A long box beam hangs between two upright end plates. At each end, two of these pieces stiffen the corner where the end plate rises from the beam's top, and a sloping cover plate is welded across them.

Datum: the inside corner, along the beam and up. The end plate is 30 mm thick and 455 mm high above the beam. It has a cable opening from 165 to 325 mm up, with a narrow slot that runs on to 351 mm; the brace has to enclose both. The beam's webs, 15 mm thick, lie directly below the pieces. A seam runs along the corner itself. Work turns above the beam, so stay within 400 mm of the end plate.

Allow 12.5 kN m on each piece, as an estimate of what the bending beam passes into the end plate. 48 a year.

A triangle is the natural shape, with the cover plate along its slope. I make it 375 mm high, so it reaches 50 mm above the cable opening and 24 mm above its slot, and 250 mm long, well inside the 400 mm allowed.

The slope lies 250 × 375 / 451 = 208 mm from the corner. Across that depth the stress grows from nothing at the corner to its most at the slope, so in 15 mm plate the moment gives 3 × 12,500,000 / (15 × 208²) = 58 MPa there, even without the cover plate's help. S355 yields at 355 MPa. Strength would allow less, but 15 mm equals the beam's webs below, and the load runs straight down into them.

The piece is laser-cut from S355. Its inner corner is cut off by 20 mm each way, to pass over the seam between beam and end plate.

The part in build123d (millimetres):

```python
"""Brace side."""

from build123d import *

BRACE_RUN = 250
BRACE_RISE = 375
BRACE_T = 15
BRACE_SNIPE = 20


def outline(corners):
    """A sketch through corners (x, y), or (x, y, radius) where one is rounded."""
    with BuildSketch(mode=Mode.PRIVATE) as sketch:
        Polygon(*[c[:2] for c in corners], align=None)
        for c in corners:
            if len(c) > 2 and c[2]:
                fillet(sketch.vertices().sort_by_distance((c[0], c[1], 0))[0], c[2])
    return sketch.sketch


def raise_(sketch, z0, z1, mode=Mode.ADD):
    extrude(Pos(0, 0, z0) * sketch, z1 - z0, dir=(0, 0, 1), mode=mode)


with BuildPart() as p:
    raise_(outline([(BRACE_SNIPE, 0), (BRACE_RUN, 0), (0, BRACE_RISE), (0, BRACE_SNIPE)]), 0, BRACE_T)

result = p.part
```
